Heading lamps sit under a drone's circuit board, but the pilot sees the craft from below and from the side. Bring each lamp's light out through the belly.

Heights above the floor, in mm:
- Board's underside with the lamp: z 19. Leave at least 0.7 below it for the lamp.
- Belly: 1 thick, from z 11.1 to 12.1, with a six-sided hole 1.93 across flats.
- The part goes in from above and must stay without glue, at a fixed depth.
- Outside, it may reach down to z 9.
- Landing feet keep it off the floor, so it carries no load but its own fit.
- Four per craft, 800,000 a year.

Clear PC carries the light and is tough enough to be pressed in, so I mould the pipe from it in a polished tool.

The shank is 2 mm across. In the hole's flats it is 0.07 mm tight, which holds it without glue. A 3 mm collar, 1 mm thick, lands on the belly's inside and sets the depth.

Upward, the pipe ends at z 18.2, 0.8 mm under the board, close to the lamp. It thickens slightly toward the collar, as draft along its length.

Downward, it stands 1.4 mm out of the belly, to z 9.7. A flush end would show only from below. The tip is rounded with a 0.8 mm radius, so that light leaves sideways too.

CAD program (CadQuery, mm):

```python
"""Light pipe."""

from math import radians, tan
import cadquery as cq

DRAFT = 1
SLOPE = tan(radians(DRAFT))
WALL = 1.0
BELLY_Z = 11.1
BOX_Z = 9.7
PIPE_D = 2
PIPE_COLLAR_D = 3
PIPE_TOP = 18.2


def turned(*points):
    """A solid of revolution about z, from the corners (r, z) of its section."""
    return cq.Workplane("XZ").polyline(points).close().revolve(360, (0, 0, 0), (0, 1, 0))


def make_light_pipe():
    """Carries a lamp's light down through the belly to a round tip, which shows from the side as well"""
    floor, r = BELLY_Z + WALL, PIPE_D / 2
    pipe = turned((0, BOX_Z), (r, BOX_Z), (r, floor), (PIPE_COLLAR_D / 2, floor), (PIPE_COLLAR_D / 2, floor + WALL),
                  (r + (PIPE_TOP - floor - WALL) * SLOPE, floor + WALL), (r, PIPE_TOP), (0, PIPE_TOP))
    return pipe.faces("<Z").edges().fillet(0.8)


result = make_light_pipe()
```
